- Closes one end of a tilting unit and locates its worm shaft. Heights count from the unit's underside, widths from its middle.
- Shaft axis: 26.65 mm up, in the middle. Its 608 bearing (8 x 22 x 7 mm) takes the thrust, with a 0.5 mm shim; the shaft is 12 mm thick behind it.
- Outside, a motor bracket covers the bearing. It has four M3 screws on a 30 mm circle.
- Inside are a floor and two side walls, 120 mm wide in all. They have M5 threads at ±34 mm, 6 mm up, and at ±50 mm, 6 and 30 mm up. Two 4 mm dowels stand out at ±20 mm, 6 mm up.
- A cradle swings overhead, 80 mm up.
- Thrust: 470 N at peak. Twenty a year.

The worm's mesh depends on the height of its shaft, so this plate is located by the dowels and only held by its six M5 screws. Dowel holes and bearing seat are machined in the same block.

It is milled from 6061, 12 mm thick, 120 mm wide and 63 mm high, which stays well below the cradle.

The bearing seat is 7.5 mm deep from outside, enough for ring and shim. The motor bracket then closes it, so no separate cover is needed. Behind the ring, 4.5 mm of metal takes the inward thrust, while the bracket takes the outward one. A 16 mm throat lets the shaft through with 2 mm all round.

The M3 threads go through the full 12 mm, as they carry the bracket and its motor.

The part in CadQuery (millimetres):

```python
"""Tilt head plate. The origin lies on the shaft's axis, in the outer face; Y points up and Z outward. The unit's underside is at y = -26.65."""

import math
import cadquery as cq

CLEARANCE = {2: 2.4, 3: 3.4, 4: 4.5, 5: 5.5, 6: 6.6, 8: 9}
LEAD_IN = 0.4
SHIM = 0.5  # DIN 988; each is picked at assembly, 0.1 to 1 thick, to take up the tolerances of its stack
DOWEL_D = 4  # ISO 2338
PIN_FIT = 0.02  # a pin's holes are reamed so much under and over its size
B608_D, B608_WIDTH = 22, 7
SLIDE_WIDTH = 120
PLATE_THICK, PLATE_CORNER, PLATE_THROAT = 12, 2, 16
BRACKET_CIRCLE = 30
WORM_MODULE, WORM_D = 1.5, 22
TILT_HEIGHT, TILT_FLOOR, TILT_CHEEK, TILT_CENTRE = 63, 12, 20, 188
UPPER_BOLT, FLOOR_BOLTS, DOWELS = 30, 68, 40
SECTOR_TEETH = 200
CHEEK_Y = SLIDE_WIDTH / 2 - TILT_CHEEK
WORM_HELIX = math.degrees(math.asin(WORM_MODULE / WORM_D))
WORM_LEAD = math.pi * WORM_MODULE / math.cos(math.radians(WORM_HELIX))
SECTOR_CIRCLE = round(SECTOR_TEETH * WORM_LEAD / math.pi, 1)
TILT_AXIS = TILT_CENTRE - (SECTOR_CIRCLE + WORM_D) / 2
SIDES = (-1, 1)

FLOOR_ROW = TILT_FLOOR / 2 - TILT_AXIS
TILT_FLOOR_HOLES = [(s * FLOOR_BOLTS / 2, FLOOR_ROW) for s in SIDES]
TILT_DOWELS = [(s * DOWELS / 2, FLOOR_ROW) for s in SIDES]
CHEEK_ROWS = (FLOOR_ROW, UPPER_BOLT - TILT_AXIS)
TILT_CHEEK_HOLES = [(s * (CHEEK_Y + TILT_CHEEK / 2), y) for s in SIDES for y in CHEEK_ROWS]

plate = (
    cq.Workplane("XY")
    .moveTo(0, TILT_HEIGHT / 2 - TILT_AXIS)
    .rect(SLIDE_WIDTH, TILT_HEIGHT)
    .extrude(-PLATE_THICK)
    .edges("|Z")
    .fillet(PLATE_CORNER)
)

# The locating 608 bearing sits under the motor bracket.
plate = (
    plate.pushPoints([(0, 0)])
    .cboreHole(PLATE_THROAT, B608_D, B608_WIDTH + SHIM)
    .faces(">Z")
    .edges(cq.selectors.RadiusNthSelector(-1))
    .chamfer(LEAD_IN)
    .polarArray(BRACKET_CIRCLE / 2, 45, 360, 4)
    .hole(3)
)

plate = (
    plate.pushPoints(TILT_FLOOR_HOLES + TILT_CHEEK_HOLES)
    .hole(CLEARANCE[5])
    .pushPoints(TILT_DOWELS)
    .cskHole(DOWEL_D + PIN_FIT, DOWEL_D + PIN_FIT + 2 * LEAD_IN, 90)
)

result = plate
```
